- Closes the open top of a 2.7 m linear axis against cardboard dust, while a carriage runs through it at up to 3 m/s. Dry hall, 5 to 40 °C.
- Heights are from the body's top. The opening is 58 mm wide, with a 4 mm magnetic tape flush along each edge.
- Each end is clamped by two M3 screws, 24 mm either side of the centre line. The screw rows are 2,593 mm apart, and each clamp is 10 mm wide.
- The carriage lifts the strip over two bars, 57 mm either side of its middle, with their tops at 10 mm. Its channel is 72 mm wide.
- Ceilings, by distance from the carriage's middle: 9 mm from 88 mm outward, 3 mm from 126 mm, 1 mm from 135 mm. At 138 mm a 3 mm wide oiled felt presses the strip down onto the body. The strip must lie flat from 140 mm.
- The wave travels with the carriage all day.
- 400 a year.

The strip has to hold itself down on magnets and bend each time the carriage passes, without taking a set. Hard-rolled 301 does both: cold rolling makes this stainless steel springy and magnetic.

It is 66 mm wide, which covers the 58 mm opening and both tapes, and leaves 3 mm on each side in the carriage's channel.

At 0.3 mm thick it can rise 10 mm and come down again within 140 mm of the carriage's middle. Each side has two bends of 100 mm radius, joined by a 10° ramp. The bending stress is 190,000 x 0.3 / (2 x 100) = 285 MPa, low for hard-rolled 301.

The wave is elastic, so the part is simply laser-cut flat. It spans 2,603 mm when fitted, and the wave takes up another 1.6 mm. The four holes are 5 mm for M3 screws, so the strip can be laid straight before it is clamped.

The part in FreeCAD (millimetres):

```python
"""Dust strip."""

import math
import FreeCAD as App
import Part
from FreeCAD import Vector

STROKE = 2150
LENGTH = STROKE + 545
CAP_LENGTH, HOUSING_LENGTH = 12, 100
BODY_END = LENGTH - HOUSING_LENGTH
HOME_X = BODY_END - 173
STRIP_WIDTH, STRIP_THICK = 66, 0.3
STRIP_RISE, STRIP_ANGLE, STRIP_RADIUS, STRIP_LIFTS_AT = 10, 10, 100, 140  # its way through the carriage
CLAMP_WIDTH = 10
CLAMP_XS = (CAP_LENGTH - CLAMP_WIDTH / 2, BODY_END + CLAMP_WIDTH / 2)
CLAMP_SCREW_YS, STRIP_HOLE = (-24, 24), 5
STRIP_ENDS = (CLAMP_XS[0] - CLAMP_WIDTH / 2, CLAMP_XS[1] + CLAMP_WIDTH / 2)


def strip_wave():
    """Run and rise of each of its bends, run of each ramp, and half the length of its crown."""
    angle = math.radians(STRIP_ANGLE)
    run, rise = STRIP_RADIUS * math.sin(angle), STRIP_RADIUS * (1 - math.cos(angle))
    ramp = (STRIP_RISE - 2 * rise) / math.tan(angle)
    return run, rise, ramp, STRIP_LIFTS_AT - 2 * run - ramp


def point(x, z):
    return Vector(x, -STRIP_WIDTH / 2, z)


def line(a, b):
    return Part.LineSegment(a, b).toShape()


angle = math.radians(STRIP_ANGLE)
run, rise, _, crown = strip_wave()
edges = []
for skin in (-STRIP_THICK / 2, STRIP_THICK / 2):
    level, out, up = STRIP_THICK / 2 + skin, skin * math.sin(angle), STRIP_THICK / 2 + skin * math.cos(angle)
    edges.append(line(point(HOME_X - crown, STRIP_RISE + level), point(HOME_X + crown, STRIP_RISE + level)))
    # radii of the lower and upper bends, and the points halfway round them
    low_r, high_r = STRIP_RADIUS - skin, STRIP_RADIUS + skin
    half_sin, half_drop = math.sin(angle / 2), 1 - math.cos(angle / 2)
    for s, end in zip((-1, 1), STRIP_ENDS):
        flat_end = point(HOME_X + s * STRIP_LIFTS_AT, level)
        low_mid = point(HOME_X + s * (STRIP_LIFTS_AT - low_r * half_sin), level + low_r * half_drop)
        ramp_start = point(HOME_X + s * (STRIP_LIFTS_AT - run + out), rise + up)
        ramp_end = point(HOME_X + s * (crown + run + out), STRIP_RISE - rise + up)
        high_mid = point(HOME_X + s * (crown + high_r * half_sin), STRIP_RISE + level - high_r * half_drop)
        crown_end = point(HOME_X + s * crown, STRIP_RISE + level)
        edges += [
            line(point(end, level), flat_end),
            Part.Arc(flat_end, low_mid, ramp_start).toShape(),
            line(ramp_start, ramp_end),
            Part.Arc(ramp_end, high_mid, crown_end).toShape(),
        ]
for end in STRIP_ENDS:
    edges.append(line(point(end, 0), point(end, STRIP_THICK)))

profile = Part.Face(Part.Wire(Part.sortEdges(edges)[0]))
strip = profile.extrude(Vector(0, STRIP_WIDTH, 0))
for x in CLAMP_XS:
    for y in CLAMP_SCREW_YS:
        strip = strip.cut(Part.makeCylinder(STRIP_HOLE / 2, STRIP_THICK, Vector(x, y, 0)))

result = strip
Part.show(result)
```
